- Keeps a robot vacuum's battery pack from rattling in its well.
- Pack: 132 × 37 × 19 mm, 200 g. Its long edges are rounded to 8.5 mm.
- Below, the pack rests on a screwed lid. Above, 1.5 mm remain to the well's flat roof, give or take the pack's wrapping.
- The pack is pushed in from below, and the owner may change it every few years.
- Driving shakes, rough parcels, up to the warmth of a charging pack.
- 30,000 a year.

A rigid spacer would either rattle or strain the lid, because the pack's thickness varies. Foam 2 mm thick in a 1.5 mm gap is squeezed by a quarter and takes up the difference.

With both edges rounded, the pack's flat top is only 37 − 2 × 8.5 = 20 mm wide. A strip 16 mm wide stays on that flat. It is 112 mm long, 10 mm short of the pack at each end, with rounded corners that don't lift.

The area is about 1,790 mm². Even a soft foam that gives 3 kPa at this squeeze pushes with 5 N, against the pack's weight of 2 N. The strip is die cut and bonded to the roof, so it stays there when the pack is changed.

The part in build123d (millimetres):

```python
"""Battery pad."""

import math
from build123d import *

DRAFT = 0.6  # degrees, unless pad() is told otherwise; this die-cut strip has none
PACK_L = 132


def rect(x0, x1, y0, y1, r=0):
    with BuildSketch() as s:
        with Locations(((x0 + x1) / 2, (y0 + y1) / 2)):
            RectangleRounded(abs(x1 - x0), abs(y1 - y0), r) if r else Rectangle(abs(x1 - x0), abs(y1 - y0))
    return s.sketch


def centred(length, width, r=0):
    return rect(-length / 2, length / 2, -width / 2, width / 2, r)


def pad(sketch, z0, z1, draft=DRAFT, mode=Mode.ADD):
    """Extrudes a sketch from z0 to z1; it narrows toward z1."""
    way = math.copysign(1, z1 - z0)
    solids = extrude(sketch, abs(z1 - z0), dir=(0, 0, way), mode=Mode.PRIVATE).solids()
    if draft:
        solids = [s.draft([f for f in s.faces() if abs(f.normal_at().Z) < 0.5], Plane((0, 0, 0), z_dir=(0, 0, way)), draft) for s in solids]
    add([s.moved(Pos(0, 0, z0)) for s in solids], mode=mode)


with BuildPart() as p:
    pad(centred(PACK_L - 20, 16, 2), 0, 2, 0)

result = p.part
```
